Design the idler that carries a wrist motor's drive to the centre of a robot's elbow. The motor's pinion has 26 teeth and the centre gear 40, both module 1.5, 20°, straight. Their axes are 165 mm apart, with the idler's on the line between them. Datum: the rear face of the centre gear's teeth, which are 14 mm wide; z forward. The idler turns on a fixed pin with a double-row bearing, 12 x 28 x 12, at z 2 to 14. The pin is 16 across behind the bearing and ends at z 17. The peak tooth load is 650 N at each mesh, in both directions; the teeth run at up to 8 m/s in grease. The centres can't be adjusted. Twenty a year.

The pitch diameter follows from the gap: 165 − (26 + 40) x 0.75 = 115.5 mm, so 77 teeth. Each tooth bends both ways on every turn and runs fast in grease, so the gear is 16MnCr5 with case-hardened teeth, 14 mm wide like its mate's.

It is turned, hobbed and hardened. The teeth aren't ground afterwards, so they are cut thin by a twentieth of the module on each gear, which keeps their run-out from jamming the fixed centres.

The bearing's outer ring turns with the gear and gets a press fit, in a ground seat of 27.98 mm. A 2 mm lip, bored 24, stops it at the rear and clears the 16 mm pin. In front, a hub of 38 mm stands 4 mm beyond the teeth. It makes room for a circlip groove right at the bearing's face, so the ring can't creep out.

The part in CadQuery (millimetres):

```python
"""Idler 5."""

import math
import cadquery as cq

PRESS = 0.02
QUENCHED_BACKLASH = 0.05
BALL_12 = (12, 28, 8, "sealed ball bearing 6001 C3")
BALL_IDLER = (12, 28, 12, "double-row angular ball bearing 3001 C3")
SEAT_12 = BALL_12[1] - PRESS  # N7
CLIP_28 = {"groove": 29.4, "slot": 1.3}
GEAR_5 = (1.5, 40, 77, 26)
GEAR_4_X = (-146, -132)
IDLER_HUB = (38, 4)


def involute_flank(module, teeth, backlash):
    """(radius, half the tooth's angle) from root to tip, 20 degrees."""
    pitch, alpha = module * teeth / 2, math.radians(20)
    base, root = pitch * math.cos(alpha), pitch - 1.25 * module
    unwound = lambda a: math.tan(a) - a
    half = lambda r: math.pi / 2 / teeth - backlash / 2 / pitch + unwound(alpha) - unwound(math.acos(min(base / r, 1)))
    start = max(base, root + 0.3 * module)
    return [(root, half(start) + 0.22 * module / root), *((r, half(r)) for r in (start, (start + pitch + module) / 2, pitch + module))]


def gear_outline(module, teeth, backlash):
    """A spur gear with one tooth on +x."""
    flank, step = involute_flank(module, teeth, backlash * module), 2 * math.pi / teeth
    point = lambda k, i, way: (flank[i][0] * math.cos(k * step + way * flank[i][1]), flank[i][0] * math.sin(k * step + way * flank[i][1]))
    outline = cq.Workplane("XY").moveTo(*point(0, 0, -1))
    for k in range(teeth):
        outline = (
            outline.lineTo(*point(k, 1, -1))
            .threePointArc(point(k, 2, -1), point(k, 3, -1))
            .lineTo(*point(k, 3, 1))
            .threePointArc(point(k, 2, 1), point(k, 1, 1))
            .lineTo(*point(k, 0, 1))
            .lineTo(*point(k + 1, 0, -1))
        )
    return outline.close()


GEAR_WIDE = GEAR_4_X[1] - GEAR_4_X[0]

module = GEAR_5[0]
teeth = GEAR_5[2]
floor, top = GEAR_WIDE - BALL_IDLER[2], GEAR_WIDE + IDLER_HUB[1]

# Hub, with the bearing's seat and its shoulder
hub = cq.Workplane("XY").circle(IDLER_HUB[0] / 2).extrude(top).faces(">Z").edges().chamfer(0.5)
gear = (
    gear_outline(module, teeth, QUENCHED_BACKLASH)
    .extrude(GEAR_WIDE)
    .union(hub)
    .faces(">Z")
    .workplane(origin=(0, 0, top))
    .cboreHole(24, SEAT_12, top - floor)
    .faces(">Z")
    .edges(cq.selectors.RadiusNthSelector(0))
    .chamfer(0.4)
)

# Circlip groove
groove = cq.Workplane("XY", origin=(0, 0, GEAR_WIDE)).circle(CLIP_28["groove"] / 2).extrude(CLIP_28["slot"])

result = gear.cut(groove)
```
